- Carries one end of a powered lid's hinge, and the rotary actuator that turns it.
- Datum: the hinge axis; forward is toward the round vessel that the lid closes.
- Inner face: a 6004 bearing (42 mm outside, 12 wide), put in from this side, with a 20 mm shaft through it.
- Outer face: the actuator's 76 mm square flange, with M6 threads at ±29 mm both ways; screws come from the inner side.
- Below: a foot plate whose top is 313 mm under the axis. Two M6 screws come up through it, 1 mm behind and 15 mm ahead of the axis.
- Room: the vessel's wall is 36 mm ahead of the axis, up to 95 mm below it. A 12 mm hose for liquid nitrogen runs round that wall, 299 mm below the axis, and passes between it and the post. The table ends 17 mm behind the axis.
- Load: 40 N m of actuator torque and half of a 5 kg lid. Cold, damp air. 10 a year.

A flat post does all of this if it is thick enough for the bearing: 12 mm of seat and a 3 mm shoulder make 15 mm. The shoulder's 36 mm hole lets the shaft through to the actuator. The same thickness takes the M6 threads in the lower edge.

The head is 80 mm wide, to back the actuator's flange. Further down the post narrows to 30 mm, from 8 mm behind the axis to 22 mm ahead, so it stands on the table and clears the vessel by 14 mm, of which the hose takes 12. There 40 N m bends it with 40,000 / (15 x 30² / 6) = 18 MPa, or about 20 across the tapped holes, which is little for 6061-T6.

The outline is laser cut. The bearing's seat is bored and the foot milled in one set-up, so the shaft comes out parallel to the table. Edges get a 0.4 mm chamfer, and the post is painted.

The model, in OpenSCAD:

```openscad
// Drive post. Drawn in XY from the hinge's axis, x forward and y up; the bearing goes in from the inner face, at z = 0. Its foot is milled parallel to the bore.

$fn = 96;

CLEARANCE = 6.6; // M6
LEAD_IN = 0.4; // chamfer of seats and spigots
EDGE_BREAK = 0.4; // chamfer of the cut edges that a hand meets, on pieces too large to tumble
SNUG = 0.015;
DEWAR_H = 230;
HINGE_Z = 95;
POST_T = 15;
POST_FOOT = [-8, 22];
HINGE_FOOT = [30, 200, 12];
POST_SCREWS = [-1, 15];
ACTUATOR_SCREW = 29;
eps = 0.01;

POST_H = DEWAR_H + HINGE_Z - HINGE_FOOT[2];

back = POST_FOOT[0];
front = POST_FOOT[1];

// Counterclockwise; a third number gives a corner its own radius.
POST_OUTLINE = [
    [back, -POST_H], [front, -POST_H], [front, -95, 20], [40, -45, 10],
    [40, 40, 8], [-40, 40, 8], [-40, -110, 10], [back, -215, 20]
];

function xy(p) = [p[0], p[1]];
function unit(v) = v / norm(v);
function left(v) = [-v[1], v[0]];

// The points of one corner, rounded by r and moved inwards by inset.
function corner(p, q, n, r, inset) =
    let (
        u = unit(q - p),
        v = unit(n - q),
        turn = atan2(left(u) * v, u * v),
        mitre = (left(u) + left(v)) / (1 + u * v),
        bend = sign(turn) * r,
        start = atan2(u[0], -u[1]),
        steps = ceil($fn * abs(turn) / 360)
    )
    r == 0
        ? [q + inset * mitre]
        : [for (i = [0 : steps])
            let (a = start + turn * i / steps)
            q + bend * mitre - (bend - inset) * [cos(a), sin(a)]];

function outline(points, inset = 0) =
    let (n = len(points))
    [for (i = [0 : n - 1])
        let (q = points[i])
        each corner(xy(points[(i + n - 1) % n]), xy(q), xy(points[(i + 1) % n]),
                    len(q) > 2 ? q[2] : 0, inset)];

// A plate with both of its outlines chamfered.
module slab(points, t, c) {
    outer = outline(points);
    inner = outline(points, c);
    n = len(outer);
    layers = [[inner, 0], [outer, c], [outer, t - c], [inner, t]];
    polyhedron(
        points = [for (l = layers) for (p = l[0]) [p[0], p[1], l[1]]],
        faces = concat(
            [[for (i = [0 : n - 1]) i]],
            [for (k = [0 : 2]) for (i = [0 : n - 1])
                let (j = (i + 1) % n)
                [k * n + i, (k + 1) * n + i, (k + 1) * n + j, k * n + j]],
            [[for (i = [n - 1 : -1 : 0]) 3 * n + i]]
        )
    );
}

// A bore with a lead-in, upwards from z = 0.
module seat(d, depth, lead_in = LEAD_IN) {
    translate([0, 0, -eps]) {
        cylinder(d = d, h = depth + eps);
        cylinder(r1 = d / 2 + lead_in + eps, r2 = d / 2, h = lead_in + eps);
    }
}

difference() {
    slab(POST_OUTLINE, POST_T, EDGE_BREAK);

    seat(42 - SNUG, 12);
    translate([0, 0, -eps])
        cylinder(d = 36, h = POST_T + 2 * eps);

    for (u = [-1, 1], v = [-1, 1])
        translate([u * ACTUATOR_SCREW, v * ACTUATOR_SCREW, -eps])
            cylinder(d = CLEARANCE, h = POST_T + 2 * eps);

    for (x = POST_SCREWS)
        translate([x, -POST_H - eps, POST_T / 2])
            rotate([-90, 0, 0])
                cylinder(d = 6, h = 18 + eps);
}
```
